At the middle of each tail panel one rib carries the servo and the middle hinge of the control surface. 120 a year.

Datum: the hinge axis, x forward; the panel is symmetric. Inner faces of the skins lie at ±11.4 mm at x 16, ±15 at x 70, ±16.5 at x 130 and ±13.8 at x 180. Over the servo the inner skin is open from x 37 to 103, under a screwed cover. A 20 mm spar crosses at x 155, 4.6° off square. A web closes the panel from x 13 to 16, with a slot 15.25 mm high and 4.25 mm wide for this rib.

The servo's shaft stands at x 60. Its case of 40 x 20 mm runs from x 50 to 90, with M3 holes at x 46 and 94, ±5 mm. The surface turns 25° each way on a 6 mm rod in flanged bushes of 8 mm. Its notch is 6.4 mm wide, flanges included (1 mm each), and reaches 9.5 mm behind the axis.

A foam core fills the nose and must stay whole; the rib slides in from behind. The pushrod pulls up to 184 N: the servo's 5 N m on a 30 mm arm, turned by 25°.

One plate holds both servo and hinge, so their distance is set by the laser and the pushrod's force closes within the rib. The notch allows 6.4 mm: 4 mm of plywood and two flanges of 1 mm leave 0.4 mm of play.

A tongue reaches through the web and ends in a round of 7.5 mm radius about the axis, 2 mm clear of the notch's floor. Beside the 8 mm bush hole 7 mm of wood remains in all: 184 / (7 x 4) = 6.6 MPa.

The servo's window is 40.6 x 20.6 mm. It leaves strips of only 3.5 to 5.5 mm above and below. They are the weak part of the bare rib, and need care until the skins are bonded on. The outer skin then backs one strip; the other lies in the inner skin's opening and stays bare. The servo's case, screwed to the rib at both ends, bridges it, so it needs the same care whenever the servo is out.

The spar's hole is 20.6 mm, for glue and for the slant. The rib ends about 15 mm ahead of it, so the foam nose isn't cut. Birch plywood glues well to foam, spar and skins.

CAD program (build123d, mm):

```python
"""Tail servo rib."""

import math
from collections import namedtuple
from build123d import *

BOOM_Y = 850
DATUM = 925
BOND = 0.15  # glue line
GLUED_BORE = 0.25  # added to a tube's diameter for the hole it is bonded in
SEAM = 0.5  # gap round what comes off
HULL_WALL = 1.3
PLY, THICK_PLY, THIN_PLY = 4, 6, 3
WING_WALL = 0.7
CORE_WAY = 16
RIB_NOSE = 16
EDGE_R, ROOT_EDGE_R = 3, 5.5  # rounds of the trailing edges
ROOT_Y, TIP_Y = 420, 2000
WING_LEAD, WING_TRAIL = (296, 170), (-296, -222)  # x at ROOT_Y and TIP_Y
WING_UP, WING_LOW = 0.095, 0.045  # heights over and under the chord, as parts of it
FLARE_Y, FLARE_LEAD, FLARE_TRAIL, FLARE_UP, FLARE_LOW = 110, 150, 70, 0.6, 0.3  # the blend into the fuselage
SPAR_X, REAR_SPAR_X, TIP_SPAR_X, SPAR_Z, LOOM_X = 120, -120, 62, 8, -5
SPAR_D, SOCKET_D, REAR_SPAR_D, REAR_SOCKET_D, TIP_SPAR_D = 50, 55, 16, 20, 30
BOOM_RIB_Y, SPLICE_Y, AILERON_Y = 785, 1200, (945, 1965)
JOINT_PLY = 9  # the two ribs at each wing joint carry the boom's torque between spar and dowel, past the connector's window
PLUG = (66, 24, 18)
PLUG_ROUND = 2
FRAME_RIM = 6
SKIN_SCREWS = {"Centre rib": (110, 180), "Root rib": (250,), "Splice rib": (160,), "Aileron servo rib": (185,), "Outer hinge rib": (90, 160)}  # ahead of the hinge line
SCREW_BLOCK = (10, 4, 8)  # takes each of them, bonded in a notch of the rib
TAIL_WALL, TAIL_SLOPE, TAIL_SPAN, TAIL_HALF = 0.6, 48, 950, 0.05
TAIL_LEAD, TAIL_TRAIL = (-1842, -1810), (-2172, -2095)  # x on the boom axis and at TAIL_SPAN
TAIL_SPAR_X, TAIL_SPAR_D, RUDDER_Y = -1892, 20, (68, 928)
FLAP_CHORD = 85
BUSH_D = 8
LINK = 60
EYE_WIDTH = 4
LINK_PLAY = 0.15
ARM_THICK = 3
SERVO, SERVO_LUG_Z, SERVO_HOLES = (40, 20, 38), 11, ((-14, 34), (-5, 5))  # standard 40 x 20 case, holes 48 x 10
TONGUE_R = 7.5
COVER_SCREW = (70, 48)


def steps(a, b, count):
    return [a + (b - a) * k / count for k in range(count + 1)]


class Surface:
    """A skin: point(s, u) runs round the section at station s; axis(s) is square to that section."""

    def __init__(self, point, runs, axis):
        self.point, self.runs, self.axis = point, runs, axis

    def tangent(self, s, u):
        low, high, here = self.runs[0][0], self.runs[-1][-1], self.point(s, u)
        sides = [(self.point(s, u + e) - here).normalized() * math.copysign(1, e) for e in (-1e-4, 1e-4) if low <= u + e <= high]
        return sum(sides[1:], sides[0]).normalized()

    def along(self, s, u):
        return (self.point(s + 0.2, u) - self.point(s - 0.2, u)).normalized()

    def inward(self, s, u):
        along = self.along(s, u)
        return along.cross(self.tangent(s, u)).normalized() * math.copysign(1, along.dot(self.axis(s)))

    def inset(self, s, u, wall):
        """The point of the same section that lies one wall under the skin."""
        if not wall:
            return self.point(s, u)
        step, along = self.inward(s, u) * wall, self.along(s, u)
        return self.point(s, u) + step - along * (step.dot(self.axis(s)) / along.dot(self.axis(s)))

    def curves(self, s, wall=0):
        return [[self.inset(s, u, wall) for u in run] for run in self.runs]


def spline(points):
    return Edge.make_line(*points) if len(points) == 2 else Edge.make_spline(points, parameters=list(range(len(points))))


def outline(curves, corners=()):
    """A closed wire: splines through each list of points, then straight through the corners back to the start."""
    path = [curves[-1][-1], *corners, curves[0][0]]
    return Wire([*map(spline, curves), *(Edge.make_line(a, b) for a, b in zip(path, path[1:]) if (a - b).length > 1e-4)])


X, Y, Z = Vector(1, 0, 0), Vector(0, 1, 0), Vector(0, 0, 1)


def foil(lead, trail, height, u, edge=EDGE_R):
    """Half an aerofoil as (x, z): u 0 to 1 from the nose to the straight tail wedge's end, 1 to 2 round the trailing edge."""
    naca = lambda t: 2.969 * math.sqrt(t) - 1.26 * t - 3.516 * t**2 + 2.843 * t**3 - 1.015 * t**4
    wedge = math.atan(1.85 * height)
    if not 0 <= u <= 2:  # straight on past the chord plane
        return (lead, 3.04 * height * (lead - trail) * u) if u < 0 else (trail, edge * (math.pi / 2 - wedge) * (2 - u))
    if u > 1:
        turn = wedge + (math.pi / 2 - wedge) * (u - 1)
        return trail + edge * (1 - math.sin(turn)), edge * math.cos(turn)
    chord, t = lead - trail - edge * (1 - math.sin(wedge)), u * u
    full = naca(1.05 * t) if t < 0.714 else naca(0.7497) * (1 - t) / 0.286
    return lead - chord * t, height * chord * full + edge * math.cos(wedge) * (1 - (1 - min(t / 0.714, 1)) ** 2)


def between(ends, t):
    return ends[0] + (ends[1] - ends[0]) * t


def wing_row(y):
    """Leading x, trailing x, upper and lower height of the left wing."""
    t = (y - ROOT_Y) / (TIP_Y - ROOT_Y)
    return between(WING_LEAD, t), between(WING_TRAIL, t), WING_UP, WING_LOW


def root_row(y):
    """The same for the centre wing, which flares out toward the fuselage."""
    (lead, trail, up, low), flare = wing_row(y), (max(ROOT_Y - y, 0) / (ROOT_Y - FLARE_Y)) ** 2.5
    edge = EDGE_R + (ROOT_EDGE_R - EDGE_R) * math.tanh(max(ROOT_Y - y, 0) / 50)
    return lead + FLARE_LEAD * flare, trail - FLARE_TRAIL * flare, up * (1 + FLARE_UP * flare), low * (1 + FLARE_LOW * flare), edge


def tail_row(y):
    return between(TAIL_LEAD, y / TAIL_SPAN), between(TAIL_TRAIL, y / TAIL_SPAN), TAIL_HALF, TAIL_HALF


def panel(row, side):
    """The upper (1) or lower (-1) face of a flying surface whose chord plane is z = 0 and whose span is y."""
    def point(y, u):
        lead, trail, up, low, *edge = row(y)
        x, z = foil(lead, trail, up if side > 0 else low, u, *edge)
        return Vector(x, y, side * z)
    return Surface(point, [steps(-0.012, 1, 18), steps(1, 2.3, 4)], lambda y: -Y * side)


SLOPE = math.radians(TAIL_SLOPE)


def at(origin, z=Z, x=None):
    z = Vector(z).normalized()
    x = Vector(x) if x is not None else X if abs(z.X) < 0.9 else Z
    return Location(Plane(origin, x_dir=x - z * x.dot(z), z_dir=z))


def other_side(v):
    v = Vector(v)
    return Vector(v.X, -v.Y, v.Z)


def pair(place, flip="y"):
    """A place on the left and its mirror image on the right, for a piece that is symmetric along its own axis flip."""
    p = Plane(place)
    return [place, at(other_side(p.origin), other_side(p.z_dir) * (-1 if flip == "z" else 1), other_side(p.x_dir) * (-1 if flip == "x" else 1))]


def sides(places, flip="y"):
    """All the left places, then all the right ones."""
    return [pair(p, flip)[k] for k in (0, 1) for p in places]


def solve(rises, low, high):
    """Where a rising function passes zero."""
    for _ in range(30):
        low, high = ((low + high) / 2, high) if rises((low + high) / 2) < 0 else (low, (low + high) / 2)
    return low


CHORD_PLANE = Pos(0, 0, DATUM)
TAIL = at((0, BOOM_Y, DATUM), (0, -math.sin(SLOPE), -math.cos(SLOPE)), X)  # y along the span, z toward the inner face
ARM_FACE = EYE_WIDTH / 2 + LINK_PLAY  # from the middle of the pushrod
SERVO_FACE = ARM_FACE + 2 * ARM_THICK
LUG_FACE = SERVO_FACE + SERVO_LUG_Z


class Flying:
    """A wing or tail panel with a control surface whose hinge runs parallel to the trailing edge."""

    def __init__(self, row, wall, place, ends, side):
        self.row, self.wall, self.place, self.ends, self.side = row, wall, place, ends, side
        self.along = Vector(row(1000)[1] - row(0)[1], 1000, 0).normalized()
        self.ahead = self.along.cross(Z)
        self.servo_y = between(ends, 0.5)
        horn_y = self.servo_y - side * (LUG_FACE + PLY / 2) * self.along.Y
        top, bottom = (self.skin(horn_y, 0, s, 0, FLAP_CHORD) for s in (1, -1))
        self.height, self.nose = (top + bottom) / 2, round((top - bottom) / 2 - 0.2, 1)
        self.length = (ends[1] - ends[0]) / self.along.Y
        self.web_face = self.nose + 2.5
        self.linkage = at(self.hinge(horn_y), Z * side, self.ahead)
        self.cover = self.linkage * Pos(0, ARM_FACE, 0)
        self.flank = math.asin((self.nose - EDGE_R) / math.hypot(FLAP_CHORD - EDGE_R, self.height)) + side * math.atan(self.height / (FLAP_CHORD - EDGE_R))
        self.surface = at(self.hinge(self.servo_y), self.ahead.cross(Z), self.ahead)
        self.horn_seat = Rot(0, -math.degrees(self.flank), 0) * Pos(0, 0, self.nose + BOND)  # on the surface's flank, seen from the linkage

    def skin(self, y, forward, side, wall, chord=FLAP_CHORD):
        """Height of a face, so far in front of the hinge."""
        surface, x = panel(self.row, side), self.row(y)[1] + (chord + forward) / self.along.Y
        return surface.inset(y, solve(lambda u: x - surface.inset(y, u, wall).X, 0.05, 1), wall).Z

    def hinge(self, y):
        return Vector(self.row(y)[1] + FLAP_CHORD / self.along.Y, y, self.height)

    def station(self, y, square=False):
        """A rib's plane: x forward from the hinge, y up from the chord."""
        ahead = X if square else self.ahead
        return Plane(self.hinge(y) - Z * self.height, x_dir=ahead, z_dir=ahead.cross(Z))

    def cover_line(self, x):
        """Height of the skin in the servo cover's own frame."""
        return self.side * (self.skin(self.cover.position.Y, x, self.side, 0) - self.height)

    def cover_seats(self):
        """On the skin, under the cover's two screws."""
        x, y = COVER_SCREW
        return [at((x, side * y, self.cover_line(x)), (self.cover_line(x - 0.5) - self.cover_line(x + 0.5), 0, 1)) for side in (1, -1)]

    def end_rib_y(self, k):
        return self.ends[k] + (k - 0.5) * PLY * self.along.Y


WING = Flying(wing_row, WING_WALL, CHORD_PLANE, AILERON_Y, -1)
FIN = Flying(tail_row, TAIL_WALL, TAIL, RUDDER_Y, 1)
Rib = namedtuple("Rib", "panel y thick square kind passes")
MAIN, REAR, OUTER, FIN_SPAR = (SPAR_X, SPAR_Z, SPAR_D), (REAR_SPAR_X, SPAR_Z, REAR_SPAR_D), (TIP_SPAR_X, SPAR_Z, TIP_SPAR_D), (TAIL_SPAR_X, 0, TAIL_SPAR_D)
RIBS = {
    "Centre rib": Rib(WING, ROOT_Y - SEAM - JOINT_PLY / 2, JOINT_PLY, True, "plug", [(SPAR_X, SPAR_Z, SOCKET_D), (REAR_SPAR_X, SPAR_Z, REAR_SOCKET_D)]),
    "Root rib": Rib(WING, ROOT_Y + JOINT_PLY / 2, JOINT_PLY, True, "plug", [MAIN, REAR]),
    "Boom rib": Rib(WING, BOOM_RIB_Y, PLY, True, "full", [MAIN, REAR]),
    "Inner hinge rib": Rib(WING, WING.end_rib_y(0), PLY, False, "hinge", [MAIN, REAR, OUTER]),
    "Splice rib": Rib(WING, SPLICE_Y, THICK_PLY, False, "short", [MAIN, OUTER]),
    "Aileron servo rib": Rib(WING, WING.servo_y, PLY, False, "servo", [OUTER]),
    "Outer hinge rib": Rib(WING, WING.end_rib_y(1), PLY, False, "hinge", [OUTER]),
    "Tip rib": Rib(WING, TIP_Y - PLY / 2, PLY, True, "end", [OUTER]),
    "Tail root rib": Rib(FIN, FIN.end_rib_y(0), PLY, False, "hinge", [FIN_SPAR]),
    "Tail servo rib": Rib(FIN, FIN.servo_y, PLY, False, "servo", [FIN_SPAR]),
    "Tail hinge rib": Rib(FIN, FIN.end_rib_y(1), PLY, False, "hinge", [FIN_SPAR]),
    "Tail top rib": Rib(FIN, TAIL_SPAN - PLY / 2, PLY, True, "end", [FIN_SPAR]),
}
TAIL_LOOM_X = -1985


def screw_spots(name):
    """Where the skin screws of a rib stand on the skin, seen from the rib."""
    flying, y, _, square, *_ = RIBS[name]
    plane, surface = flying.station(y, square), panel(root_row if y < ROOT_Y else flying.row, 1)

    def top(x):
        p = plane.from_local_coords((x, 0))
        return Vector(x, surface.point(p.Y, solve(lambda u: p.X - surface.point(p.Y, u).X, 0, 1)).Z)

    return [at(top(x), Z, top(x + 1) - top(x - 1)) for x in SKIN_SCREWS.get(name, ())]


def plate(sketch, thick):
    with BuildPart() as piece:
        extrude(sketch, thick / 2, both=True)
    return piece.part


RIB_WINDOWS = {**dict.fromkeys(("Centre rib", "Root rib"), ((206, 11, 76, 40),)), "Boom rib": ((198, 9, 62, 34), (-180, 5, 60, 14))}  # x, z, length, height


def rib_reach(name):
    """From the hinge to the front of a rib that stands in a slot of a core; the core's nose runs on past it."""
    flying, y, *_, passes = RIBS[name]
    return max(x + d / 2 for x, _, d in passes) + RIB_NOSE - flying.hinge(y).X


def rib_depth(name):
    """How far a rib's edge lies under the skin."""
    return (HULL_WALL if name == "Centre rib" else RIBS[name].panel.wall) + BOND


name = "Tail servo rib"

flying, y, thick, square, kind, passes = RIBS[name]
plane, wall = flying.station(y, square), rib_depth(name)
slant = plane.x_dir.Y / plane.x_dir.X
on_rib = lambda x: (x - plane.origin.X) / plane.x_dir.X
curves = []
for side in (1, -1):
    surface, points = panel(flying.row, side), []
    for u in steps(0, 0.985, 18):
        station = y + thick / 2 + slant * (surface.point(y, u).X - plane.origin.X)
        p = surface.inset(station, u, wall)
        points.append(Vector(on_rib(p.X), p.Z if u else 0))
    curves.append(points[::-side])
curves[0][-1] = curves[1][0] = Vector(min(curves[0][-1].X, curves[1][0].X), 0)
with BuildSketch() as sketch:
    add(Face(outline(curves)))
    if kind in ("short", "servo"):  # ends on the hinge web
        with Locations((flying.web_face + THIN_PLY + BOND, 0)):
            Rectangle(300, 200, align=(Align.MAX, Align.CENTER), mode=Mode.SUBTRACT)
        with Locations((rib_reach(name), 0)):
            Rectangle(300, 200, align=(Align.MIN, Align.CENTER), mode=Mode.SUBTRACT)
    if kind == "servo":
        with Locations((0, flying.height)):
            Circle(TONGUE_R)
            Rectangle(flying.web_face + 2 * THIN_PLY, 2 * TONGUE_R, align=(Align.MIN, Align.CENTER))
    for x, z, d in passes:
        with Locations((on_rib(x), z)):
            Circle((d / plane.x_dir.X + thick * abs(slant) + GLUED_BORE) / 2, mode=Mode.SUBTRACT)
    if kind in ("hinge", "servo") or name == "Tip rib":  # seat of the hinge bush, or the way for the hinge rod
        with Locations((0, flying.height)):
            Circle(BUSH_D / 2, mode=Mode.SUBTRACT)
    if kind == "servo":
        with Locations((LINK + SERVO[0] / 4, flying.height)):
            Rectangle(SERVO[0] + 0.6, SERVO[1] + 0.6, mode=Mode.SUBTRACT)
        with Locations(*((LINK + x, flying.height + z) for x in SERVO_HOLES[0] for z in SERVO_HOLES[1])):
            Circle(1.6, mode=Mode.SUBTRACT)
        if flying is WING:
            with Locations((on_rib(LOOM_X), SPAR_Z)):
                Circle(CORE_WAY / 2, mode=Mode.SUBTRACT)
    elif kind == "plug":
        rim = 2 * FRAME_RIM * (name == "Centre rib") + BOND
        with Locations((on_rib(LOOM_X), SPAR_Z)):
            RectangleRounded(PLUG[0] + rim, PLUG[1] + rim, PLUG_ROUND, mode=Mode.SUBTRACT)
    elif kind != "end":  # the way for the cables
        with Locations((on_rib(LOOM_X - 20), SPAR_Z) if flying is WING else (on_rib(TAIL_LOOM_X), 0)):
            SlotOverall(*((100, 30 if y < AILERON_Y[1] else 20) if flying is WING else (50, 14)), mode=Mode.SUBTRACT)
    for x, z, length, height in RIB_WINDOWS.get(name, ()):
        with Locations((on_rib(x), z)):
            SlotOverall(length, height, mode=Mode.SUBTRACT)
    for spot in screw_spots(name):
        with Locations(spot):
            Rectangle(SCREW_BLOCK[0] + BOND, 2 * (wall + SCREW_BLOCK[2] + BOND / 2), mode=Mode.SUBTRACT)

result = plate(sketch.sketch, thick)
```
